- Braces a downward-pointing tooth of a grapple lid against being bent sideways.
- Datum: where the lid's front tube, 48.3 mm in diameter, meets the side of the tooth. The tube runs square to the tooth.
- The tooth is 10 mm plate, 78 mm wide near the tube and 16 mm at its point, which is up to 343 mm below the tube's axis.
- Its rear edge slants forward. On the shortest tooth it crosses the plane below the tube's axis 315 mm down.
- The next tooth's face is 401 mm away and has a brace of its own.
- Side load from a crooked log: 1 kN at the point, repeated.
- Branches shouldn't snag, and the driver looks through here.
- 4,800 a year.

Alone, the tooth would bend about its 10 mm thickness: 1 kN x 319 mm / 1,300 mm³ = 245 MPa at the tube, too much for a weld loaded again and again. A plate standing square to it gives it depth in that direction.

The gusset is 6 mm S355, laser cut. It runs 153 mm along the tube and 286 mm down the tooth, ending 310 mm below the axis, just before the tooth slants away from it. On the longest tooth 33 mm stays unbraced, which costs only about 70 MPa.

Its free edge is a hollow arc of 340 mm radius. With the neighbour's gusset it forms an arch that keeps the view open and has no deep corner to catch a branch. Both ends are blunt, 21 mm high at the tube and 16 mm wide at the foot, since a feather point would burn away under the torch.

CAD program (CadQuery, mm):

```python
"""Tooth gusset. The front tube's axis is x; the edge x = 0 lies on the side of the tooth."""

import cadquery as cq

PIPE = 48.3
GUSSET_T = 6
ARCH_W, ARCH_H, ARCH_SHOULDER, ARCH_FOOT, ARCH_R = 153, 286, 21, 16, 340

top, shoulder, foot = -PIPE / 2, (ARCH_W, -PIPE / 2 - ARCH_SHOULDER), (ARCH_FOOT, -PIPE / 2 - ARCH_H)
gusset = (
    cq.Workplane("XZ")
    .moveTo(*shoulder)
    .lineTo(ARCH_W, top)
    .lineTo(0, top)
    .lineTo(0, foot[1])
    .lineTo(*foot)
    .radiusArc(shoulder, ARCH_R)
    .close()
    .extrude(GUSSET_T / 2, both=True)
)

result = gusset
```
